An operator's desk and monitor stand on a single upright beside a laser machine, and people lean on the desk. The upright joins two bought support-arm sockets made for a 44 x 60 mm section, each with 1.4 mm of play. Taking the lower socket's seat as zero, that socket reaches up to 60 mm, and the upper one runs from 736 mm to its seat at 782 mm. Each has four M4 screws through the same narrow side, 11 mm to either side of the middle, at heights of 21 and 49 mm below and 743 and 771 mm above. A lean of 300 N may act at the desk's corner, 425 mm from the upright's axis. Four leads of up to 7 mm for the screen, keyboard and mouse, and a 5 mm one for the stop button, run up inside. One per machine, 60 a year.

The sockets settle the outside, so the choice is wall and material. I take a 44 x 60 mm S235 hollow section with a 4 mm wall, 782 mm long. That isn't a stock size, and the nearest one, 40 x 60 mm, would have 5.4 mm of play. So the post is welded from two channels folded from 4 mm sheet, with the seams along the middle of the 60 mm sides and ground flush.

Strength would allow less. The lean gives 300 × 0.425 = 128 N m, and about the weaker axis the section has roughly 9300 mm³, so the stress is about 14 MPa. The wall is there for the threads: at 4 mm an M4 screw gets nearly six turns, and no nuts are needed inside, where the leads run. The hollow is 36 x 52 mm, which leaves the leads ample room.

All eight M4 holes lie in one 44 mm face. The screws then draw the tube against the socket's wall on that side and take up the play along the 60 mm. Across the 44 mm they don't: on a bare post about 0.7 mm stays open on each side, and only friction holds there. Four screws at about 4 kN and a friction of 0.15 give 2.4 kN, on a mean arm of 27 mm from the tube's edge, so 64 N m against the 120 N m or so of a full lean about that edge. With that alone the desk can rock. So both 60 mm sides have a steel shim at each end, glued on over the coat, 40 mm wide and as long as the socket: 60 mm below and 46 mm above. They are drawn 0.5 mm thick, and the fitter chooses the thickness that fills the gap that the coat leaves. The shims can take the whole lean without friction: in the shorter socket one presses with its upper half and the other with its lower, 23 mm apart, so 128 N m makes 5.6 kN on 40 x 23 mm, about 6 MPa, which is light for glue and coat. The post is powder coated, and the sockets' play leaves room for the coat.

The part in CadQuery (millimetres):

```python
"""Post. Heights are above the floor: the lower socket's seat, zero in the brief, is at z = 155. The post's axis is at x = 420, y = 0."""

import cadquery as cq


def pm(half, centre=0):
    return centre - half, centre + half


def size(span):
    return span[1] - span[0]


ARM_REACH = 420
ARM_TUBE, ARM_WALL, ARM_Z, SOCKET, SOCKET_WALL = (44, 60), 4, 115, 60, 6
POST_Z = (ARM_Z + 40, 937)
HEAD_SOCKET = 46  # the upper socket's depth
SHIM = (40, 0.5)  # width and thickness; glued on over the coat, the thickness chosen to fill the gap in the socket
SCREW_D, SCREW_LENGTH = 4, 10
POST_SCREWS = [(y, sz) for z in (POST_Z[0] + SOCKET / 2 + 5, POST_Z[1] - 25) for y in pm(11) for sz in pm(14, z)]


def tube(origin, width, height, wall, length):
    """A length of rectangular hollow section, upward from the origin, with its width along y."""
    plane = cq.Workplane("XY", origin=origin)
    bore = plane.rect(height - 2 * wall, width - 2 * wall).extrude(length).edges("|Z").fillet(wall)
    return plane.rect(height, width).extrude(length).edges("|Z").fillet(2 * wall).cut(bore)


part = tube((ARM_REACH, 0, POST_Z[0]), *ARM_TUBE, ARM_WALL, size(POST_Z))

screw_holes = (
    cq.Workplane("YZ", origin=(ARM_REACH - ARM_TUBE[1] / 2 - SOCKET_WALL, 0, 0))
    .pushPoints(POST_SCREWS)
    .circle(SCREW_D / 2)
    .extrude(SCREW_LENGTH + 3)
)
part = part.cut(screw_holes)

for z, length in ((POST_Z[0] + SOCKET / 2, SOCKET), (POST_Z[1] - HEAD_SOCKET / 2, HEAD_SOCKET)):
    for y in pm((ARM_TUBE[0] + SHIM[1]) / 2):  # a shim on each 60 mm side
        part = part.union(cq.Workplane("XY", origin=(ARM_REACH, y, z)).box(*SHIM, length))

result = part
```
